A balancing machine's casing has a flat steel top of 1100 x 800 mm, only 3 mm thick. Operators put tools on it, and sooner or later a 42 kg rotor. Three bearers are to cross the casing beneath it, 180 pieces a year.

Each spans between the long walls, 797 mm apart inside, and is welded to them. The top of the bearer must be level with the top of the walls, whose 1.5 mm flanges reach 35 mm inward from the outer faces, which are 800 apart.

Measured from the spindle's axis, these bands are free to 75 mm below the cover: 480 to 595 mm left, 115 to 205 left, and 305 to 370 right. Motor, grease catcher, the spindle's support and fittings on the walls limit them. Take the rotor's 412 N at mid-span on one bearer. Dusty air, 5 to 40 °C.

The load is a rotor at mid-span, so the bearer needs height more than thickness. I fold a channel from 1.5 mm DC01, 60 mm high with flanges of 25. It is laser-cut and powder coated with the welded casing.

As a beam on two supports it sees 412 x 797 / 4 = 82 000 N·mm. Its section modulus is about 2800 mm³, so the stress is 29 N/mm², and it sags by about 0.24 mm.

The flanges are 729 mm long and end 0.5 mm short of the walls' flanges, so both lie level under the cover. The web starts 3 mm lower there and runs on beneath the walls' flanges to the full 797 mm. It ends in tabs 25 wide and 54 high, which lie flat on the walls for welding.

At 25 mm wide, the same piece fits all three free bands. It has no holes, because the cover only lies on it.

The part in FreeCAD (millimetres):

```python
"""Cover bearer. The cover lies on z = 0; x = 0 is the back of the web, not the spindle's axis."""

import FreeCAD as App
import Part
from FreeCAD import Vector

SHEET = 1.5
BED_W = 800
WALL_FLANGE = 35
JOIST_H = 60
JOIST_FLANGE = 25


def rounded(x, depth, width, length, radius):
    """Block from x towards +x, centred on y, with its two upright edges at x rounded."""
    block = Part.makeBox(depth, width, length, Vector(x, -width / 2, 0))
    edges = [e for e in block.Edges
             if abs(e.CenterOfMass.x - x) < 1e-4 and abs(e.CenterOfMass.z - length / 2) < 1e-4]
    return block.makeFillet(radius, edges)


def folded(flange, width, length, t=SHEET):
    """Channel along z that opens to +x, bent at each corner with an inside radius of t."""
    outer = rounded(0, flange, width, length, 2 * t)
    inner = rounded(t, flange, width - 2 * t, length, t)
    return outer.cut(inner)


half = BED_W / 2 - SHEET
reach = BED_W / 2 - WALL_FLANGE - 0.5

joist = folded(JOIST_FLANGE, JOIST_H, 2 * reach)
joist.Placement = App.Placement(Vector(0, reach, -JOIST_H / 2), App.Rotation(Vector(1, 0, 0), 90))

ends = folded(JOIST_FLANGE, 2 * half, JOIST_H - 4 * SHEET)
ends.translate(Vector(0, 0, 2 * SHEET - JOIST_H))

result = joist.fuse(ends).removeSplitter()
Part.show(result)
```
